Domed armour covers each shoulder of a toy knight and turns with the arm. It is made in two halves, front and back, that meet on the arm's middle plane. This half is to serve as the front of the right shoulder and, turned round, as the back of the left, so 120,000 are needed a year. Measure from the point where the shoulder's axis crosses the arm's middle. The upper arm is round, up to 11.5 mm in radius there, with its top 9.9 mm above the axis. It has two 3.1 mm holes in the middle of its front and of its back, 2.5 mm above the axis and 4.5 mm below. On the axis it has a round boss on each side, 13 mm across with a 6.5 mm square socket, that reaches 15.3 mm from the middle. The chest's side is 15.5 mm away, and the arm must turn past it all the way round. The armour is the widest point of the body, so it takes the knock in a sideways fall. The toy weighs 490 g.

Since this half sits on opposite faces of the two arms, one mould does the work of two. It is blue ABS with a 1.5 mm wall, a domed shell that spreads a knock and has no paint to scrape off.

The edge beside the chest lies 14.5 mm from the arm's middle, which leaves 1 mm all the way round the turn. Outward the dome reaches about 24 mm, and it stands up to 20.5 mm forward of the arm's middle plane, before its relief. Its lower edge is cut in a stepped line that leaves the arm free below.

Two 3 mm pegs run in from the shell to the arm's holes. Two, 7 mm apart, keep the armour from turning on the arm; they are cemented, as is the seam with the other half.

By themselves the pegs are too weak for a sideways fall. The toy's 490 g then drop about 0.1 m, which is 0.5 J, and the two halves have only four pegs to pass it to the arm. Each stands 7.7 mm clear and bends for good at about 2 × 45 MPa × 2.65 mm³ / 7.7 mm = 31 N, so all four at 124 N. They would have to give 4 mm to stop the toy, and would break first. So two ribs inside the dome, 1 mm thick at the seam, 4.5 mm above and below the axis, run in from the shell to 15.4 mm from the arm's middle. The arm's boss, 0.1 mm further in, takes the knock before the pegs have bent the 0.13 mm or so that would harm them. The other half's designer is asked for the same two ribs.

Each rib bears on about 4.8 mm² of the boss, between its socket and its rim. The lower two, nearest the dome's tip, hold 2 × 4.8 mm² × 45 MPa = 430 N even alone. At that force the toy stops in 2 × 0.5 J / 430 N = 2.3 mm, which the thin shells of arm and chest would have to spring between them. How far they do isn't worked out, so the first toys moulded should be tipped over onto each shoulder, and ribs, pegs and shells then looked at for cracks.

Six ribs fan out from a rosette, 1.1 mm high. They give the armour its look and stiffen the dome. A small round notch is cut in the seam at the top.

The part in FreeCAD (millimetres):

```python
"""Pauldron B. Back of the left shoulder, and front of the right."""

import math
import FreeCAD as App
import Part
from FreeCAD import Vector

WALL = 1.6
DRAFT, SHELL_DRAFT = 1, 2
PAULDRON_ROWS = [
    (-14.5, -21, 19.2, 18.5), (-7, -27, 19, 20), (3, -31, 18, 20.5), (11.5, -29, 14.6, 18),
    (18.2, -22, 8.6, 12.8), (21.6, -14.4, 2.6, 7), (23, -9, -2.4, 2.5),
]
PAULDRON_EDGE = [(-14.5, 2.5, 1), (-7.5, -8.4), (-5, -13, 3), (1.5, -13, 3), (4.5, -10), (12, -12.6), (28, -17)]
ROSETTE, FAN = (-2, -6.4), (-8, 8, 23, 38, 53, 68)
PAULDRON_PEG = 3
PAULDRON_PEGS = (2.5, -4.5)
PAULDRON_RIBS, PAULDRON_RIB_T, PAULDRON_RIB_X = (4.5, -4.5), 1, 15.4  # they end 0.1 outside the arm's boss
TOP = App.Placement()
FRONT = App.Placement(Vector(0, 0, 0), App.Rotation(Vector(1, 0, 0), 90))  # heights on FRONT run forward, toward -y
SEAM = 37  # degrees: revolved faces start away from the partings


def tan(degrees):
    return math.tan(math.radians(degrees))


def polar(r, degrees, about=(0, 0)):
    return about[0] + r * math.cos(math.radians(degrees)), about[1] + r * math.sin(math.radians(degrees))


def rect(u0, u1, v0, v1, r=0):
    return [(u0, v0, r), (u1, v0, r), (u1, v1, r), (u0, v1, r)]


def outline(points, inset=0.0, height=0.0):
    """A closed wire through corners (u, v, radius), drawn in by inset."""
    def around(items):
        return zip(items[-1:] + items[:-1], items, items[1:] + items[:1])

    given = [Vector(p[0], p[1], height) for p in points]
    hand = math.copysign(1, sum(a.cross(b).z for a, b, _ in around(given)))
    ways = [((b - a).normalize(), (c - b).normalize()) for a, b, c in around(given)]
    corners = [b + Vector(0, 0, hand).cross(u + v) * (inset / (1 + u.dot(v))) for b, (u, v) in zip(given, ways)]
    stops = []
    for (a, b, c), (u, v), point in zip(around(corners), ways, points):
        turn = math.atan2(u.cross(v).z, u.dot(v))
        if len(point) > 2 and point[2]:
            r = max(point[2] - inset * hand * math.copysign(1, turn), 0.2)
            run = min(r * math.tan(abs(turn) / 2), 0.49 * (b - a).Length, 0.49 * (c - b).Length)
            stops.append((b - u * run, b + (v - u).normalize() * (run * math.tan(abs(turn) / 4)), b + v * run))
        else:
            stops.append((b,))
    edges = []
    for _, stop, following in around(stops):
        if len(stop) > 1:
            edges.append(Part.Arc(*stop).toShape())
        edges.append(Part.LineSegment(stop[-1], following[0]).toShape())
    return Part.Wire(edges)


def prism(plane, points, h0, h1, draft=DRAFT, inset=0.0):
    """An outline extruded from height h0, where it has its size, to h1, with draft."""
    if not draft:
        solid = Part.Face(outline(points, inset, h0)).extrude(Vector(0, 0, h1 - h0))
        return solid.transformed(plane.toMatrix())
    return terrace(plane, points, [(h0, inset), (h1, inset + abs(h1 - h0) * tan(draft))])


def terrace(plane, points, levels):
    """An outline lofted through levels (height, inset)."""
    return Part.makeLoft([outline(points, inset, h).transformed(plane.toMatrix()) for h, inset in levels], True, True)


def turned(plane, profile, at=(0, 0)):
    """A profile (radius, height, blend) revolved about the plane's normal."""
    start = App.Placement(Vector(0, 0, 0), App.Rotation(Vector(0, 0, 1), SEAM))
    face = Part.Face(outline(profile)).transformed((start * FRONT).toMatrix())
    solid = face.revolve(Vector(0, 0, 0), Vector(0, 0, 1), 360)
    return solid.transformed((plane * App.Placement(Vector(at[0], at[1], 0), App.Rotation())).toMatrix())


def dowel(plane, at, d, h0, h1):
    """A peg to be cemented, from its root at h0, with a lead-in at its tip."""
    return turned(plane, [(0, h0), (d / 2 + abs(h1 - h0) * tan(0.6), h0), (d / 2, h1 + math.copysign(0.4, h0 - h1)), (d / 2 - 0.3, h1), (0, h1)], at)


def spline(points, start, end):
    """A smooth cubic edge through points, one unit of parameter apart, with the given end derivatives."""
    poles = [points[0], points[0] + start * (1 / 3), *points[1:-1], points[-1] - end * (1 / 3), points[-1]]
    last = len(points) - 2
    # Each inner point is a weighted mean of three poles; the sweeps settle quickly
    for _ in range(40):
        for k in range(1, last + 1):
            before = 1 / 4 if k == 1 else 1 / 6
            after = 1 / 4 if k == last else 1 / 6
            poles[k + 1] = (points[k] - poles[k] * before - poles[k + 2] * after) * (1 / (1 - before - after))
    curve = Part.BSplineCurve()
    curve.buildFromPolesMultsKnots(poles, [4] + [1] * last + [4], [float(k) for k in range(len(points))], False, 3)
    return curve.toShape()


def section(x, y0, y1, z0, z1, n, mid, slope, side):
    """Half an outline across X: y0 to y1 wide at the parting, mid, and reaching z1 or z0. n: 2 an ellipse, 3 full."""
    y, half, high = (y0 + y1) / 2, (y1 - y0) / 2, (z1 if side > 0 else z0) - mid
    lean = min(slope * abs(high), 0.6 * half)
    turns = [k * math.pi / 200 for k in range(201)]
    rise = [abs(math.sin(t)) ** (2 / n) if 0 < k < 200 else 0 for k, t in enumerate(turns)]
    fine = [
        Vector(x, y + (half - lean * r) * math.copysign(abs(math.cos(t)) ** (2 / n), math.cos(t)), mid + high * r)
        for t, r in zip(turns, rise)
    ]
    run = [0]
    for a, b in zip(fine, fine[1:]):
        run.append(run[-1] + (b - a).Length)
    points, i = [fine[0]], 0
    for k in range(1, 12):
        s = run[-1] * k / 12
        while run[i + 1] <= s:
            i += 1
        points.append(fine[i] + (fine[i + 1] - fine[i]) * ((s - run[i]) / (run[i + 1] - run[i])))
    points.append(fine[-1])
    ways = [Vector(0, -lean, way * high).normalize() * (run[-1] / 12) for way in (1, -1)]
    return Part.Wire([spline(points, *ways), Part.LineSegment(Vector(x, y0, mid), Vector(x, y1, mid)).toShape()])


def even(rows, count=14):
    """Rows at even steps, on curves that pass through the given ones and never overshoot them."""
    steps = [math.hypot(b[0] - a[0], max(abs(v - u) for u, v in zip(a[1:], b[1:]))) for a, b in zip(rows, rows[1:])]
    rates = [[(v - u) / h for u, v in zip(a, b)] for a, b, h in zip(rows, rows[1:], steps)]
    slopes = [rates[0], *([2 * p * q / (p + q) if p * q > 0 else 0 for p, q in zip(a, b)] for a, b in zip(rates, rates[1:])), rates[-1]]
    out = []
    for i in range(count):
        s, k = i * sum(steps) / (count - 1), 0
        while k < len(steps) - 1 and s > steps[k]:
            s, k = s - steps[k], k + 1
        t, h = s / steps[k], steps[k]
        out.append([
            (1 + 2 * t) * (1 - t) ** 2 * a + t * (1 - t) ** 2 * h * p + t * t * (3 - 2 * t) * b + t * t * (t - 1) * h * q
            for a, b, p, q in zip(rows[k], rows[k + 1], slopes[k], slopes[k + 1])
        ])
    return out


def half_body(rows, side, at, wall=0.0, mid=0.0):
    """Half of a smooth solid along X through rows (x, y0, y1, z0, z1, n).

    With wall: the room inside (or, below 0, a skin outside), which reaches 1 past the parting.
    """
    if wall:
        near = [(rows[max(k - 1, 0)], rows[min(k + 1, len(rows) - 1)]) for k in range(len(rows))]
        rows = [
            (r[0], *(r[i] + wall * min(math.hypot(1, (b[i] - a[i]) / (b[0] - a[0])), 2.2) * (1 if i % 2 else -1) for i in range(1, 5)), r[5])
            for r, (a, b) in zip(rows, near)
        ]
    wires = [section(*r, mid - side * bool(wall), tan(SHELL_DRAFT), side).transformed(at.toMatrix()) for r in even(rows)]
    return Part.makeLoft(wires, True, False, False, 8)


def raised(skin, shapes):
    """Relief: shapes, trimmed by a skin that lies over the wall."""
    return [s for shape in shapes for s in shape.common(skin).Solids]


def pauldron_skin(wall=0.0):
    """The front half of the left shoulder armour."""
    rows = [(x, low, high, -deep, deep, 2.3) for x, low, high, deep in PAULDRON_ROWS]
    rows = rows[:-1] if wall > 0.5 else rows
    return half_body([
        (rows[0][0] - 2 - abs(wall), *rows[0][1:]),
        *rows[1:-1],
        (rows[-1][0] - wall * (0.4 if wall > 0.5 else 1), *rows[-1][1:]),
    ], 1, FRONT, wall)


def pauldron_outline():
    return prism(FRONT, [*PAULDRON_EDGE, (28, 25), (PAULDRON_ROWS[0][0], 25)], -2, 30, 0)


def pauldron_notch():
    return turned(TOP, rect(0, 4.6 / 2, 18, 24))


def make_pauldron_a():
    """Front of the left shoulder, and back of the right."""
    inner = PAULDRON_ROWS[0][0]
    bands = [
        [(inner - 1, -3), (inner + 2.6, -3), (inner + 2.8, 24), (inner - 1, 24)],
        [(-8.4, -7.6), (-5.4, -3.4), (-7.2, 6, 20), (-6.6, 24), (-9.4, 24), (-10, 4, 20)],
    ]
    fan = [[polar(5.4, a - 3, ROSETTE), polar(34, a - 2.4, ROSETTE), polar(34, a + 6.7, ROSETTE), polar(5.4, a + 6, ROSETTE)] for a in FAN]
    armour = pauldron_skin()
    armour = armour.fuse(raised(pauldron_skin(-1.1), [prism(FRONT, points, 0, 26, 0.6) for points in bands + fan]))
    armour = armour.fuse(raised(
        pauldron_skin(-1.8),
        [turned(FRONT, rect(4.2, 5.8, 14, 26), ROSETTE)] + [
            prism(FRONT, [polar(3.2, a + turn, ROSETTE) for a in (-75, -40, 0, 40, 75)], 14, 26) for turn in (125, 305)
        ],
    ))
    armour = armour.cut(pauldron_skin(WALL - 0.1))
    armour = armour.common(pauldron_outline())
    middle = pauldron_skin(WALL / 2)
    armour = armour.fuse(raised(middle, [dowel(FRONT, (0, z), PAULDRON_PEG, 26, 8.6) for z in PAULDRON_PEGS]))  # into the upper arm's seam
    # Ribs that pass a sideways knock to the arm's boss
    armour = armour.fuse(raised(middle, [
        prism(FRONT, rect(PAULDRON_RIB_X, 26, z - PAULDRON_RIB_T / 2, z + PAULDRON_RIB_T / 2), 0, 26, -0.5) for z in PAULDRON_RIBS
    ]))
    return armour.cut(pauldron_notch()).removeSplitter()


part = make_pauldron_a()

result = part.mirror(Vector(0, 0, 0), Vector(1, 0, 0))
Part.show(result)
```
